- Joins a planetary gearmotor to a steel web and takes its reaction torque.
- Datum: the output axis on the web's motor-side face; u horizontal, v up.
- Gearbox: 105 mm flange, 52 mm pilot, four M10 threads on an 80 mm circle, at 45 degrees to u and v.
- From the web stand two 8 mm dowels, 8 mm long, at u = −8, v = ±38. They are in line with the pinion's bearings.
- The web can be tapped for u between 65 and 90 mm, clear of a 30 mm bore at (66.8, −14.2).
- Room: a deck at v = 55. An end wall begins at u = −41.2, with a window 76 mm high about the axis that is 12 mm deep. A rib stands at u = 100.
- Torque: 550 N m at the peak, reversing.
- The gearmotor must come off without disturbing the pinion.
- 600 plates a year.

A reversing 550 N m would work screws loose if they carried it in shear, so the dowels take it from the plate into the web. They are 76 mm apart and see 550 / 0.076 = 7.2 kN each. On about 7 mm of bearing length in the plate that is roughly 130 MPa, which S355 stands. The dowels also centre the gearbox on the pinion.

The blank is cut by laser from 10 mm plate. The pilot bore and dowel holes are then finished in one set-up, as their distance sets the alignment. Four countersunk M10 screws hold the gearbox from the web's side. They lie flush, so the plate sits flat. Between gearbox and plate they hold the torque by friction alone: 550 / 0.04 / 4 = 3.4 kN each, which at a coefficient of 0.15 on dry faces needs 23 kN of clamp from each screw. Class 10.9 gives that at about half its strength.

The plate's corners are cut at 45 degrees towards the end wall, so it enters the window with 2.7 mm to spare above and below. On the other side it reaches out to u = 88 for two M10 screws, which a key reaches beside the gearbox.

The part in CadQuery (millimetres):

```python
"""Motor plate. x is u and y is v; the gearbox's face is on z = 0, and the web's face, the brief's datum, on z = 10."""

from math import cos, radians, sin, sqrt
import cadquery as cq

ROLLER_D = 135
AXLE_Y, AXLE_Z = 90, ROLLER_D / 2
MODULE = 3
PINION_TEETH = 15
PINION_SHIFT = 0.25
ROLLER_TEETH = 30
PINION_RISE = 12
PINION_REACH = MODULE * ((PINION_TEETH + ROLLER_TEETH) / 2 + PINION_SHIFT)
PINION_Y, PINION_Z = -AXLE_Y - PINION_REACH * cos(radians(PINION_RISE)), AXLE_Z + PINION_REACH * sin(radians(PINION_RISE))
BRACKET_H = 92
LEG_SPAN = (-33, 17)
LEG_T = 16
BRACKET_DOWEL_D = 8
DOWEL_FIT = 0.02
GEARHEAD_D = 105
GEARHEAD_PCD = 80
PILOT_D = 52
MOUNT_T, MOUNT_FLAT, MOUNT_SCREW_Y, MOUNT_SCREW_PITCH, MOUNT_EDGE = 10, 48, -82, 52, 13


def grid(centre, pitch):
    """The four corners of a hole pattern."""
    return [(centre[0] + u * pitch[0] / 2, centre[1] + v * pitch[1] / 2) for u in (1, -1) for v in (1, -1)]


BRACKET_DOWELS = [(sum(LEG_SPAN) / 2, s * (BRACKET_H - LEG_T) / 2) for s in (1, -1)]
GEARHEAD_HOLES = grid((0, 0), (GEARHEAD_PCD / sqrt(2), GEARHEAD_PCD / sqrt(2)))
MOUNT_SCREWS = [(MOUNT_SCREW_Y - PINION_Y, AXLE_Z + s * MOUNT_SCREW_PITCH / 2 - PINION_Z) for s in (1, -1)]


def sink_d(d):
    """The countersink for ISO 10642."""
    return round(2.24 * d, 2)


r, flat, (screw, top) = GEARHEAD_D / 2, MOUNT_FLAT / 2, MOUNT_SCREWS[0]
plate = (
    cq.Workplane("XY")
    .polyline([(-r, -flat), (-flat, -r), (screw + MOUNT_EDGE, -r), (screw + MOUNT_EDGE, top + MOUNT_EDGE), (flat, r), (-flat, r), (-r, flat)])
    .close()
    .extrude(MOUNT_T)
    .edges("|Z and >X")
    .fillet(8)
    .faces(">Z")
    .workplane(origin=(0, 0, 0))
    .hole(PILOT_D)
    .pushPoints(BRACKET_DOWELS)
    .hole(BRACKET_DOWEL_D + DOWEL_FIT)
    .pushPoints(MOUNT_SCREWS)
    .hole(11)
    .pushPoints(GEARHEAD_HOLES)
    .cskHole(11, sink_d(10), 90)
)

result = plate
```
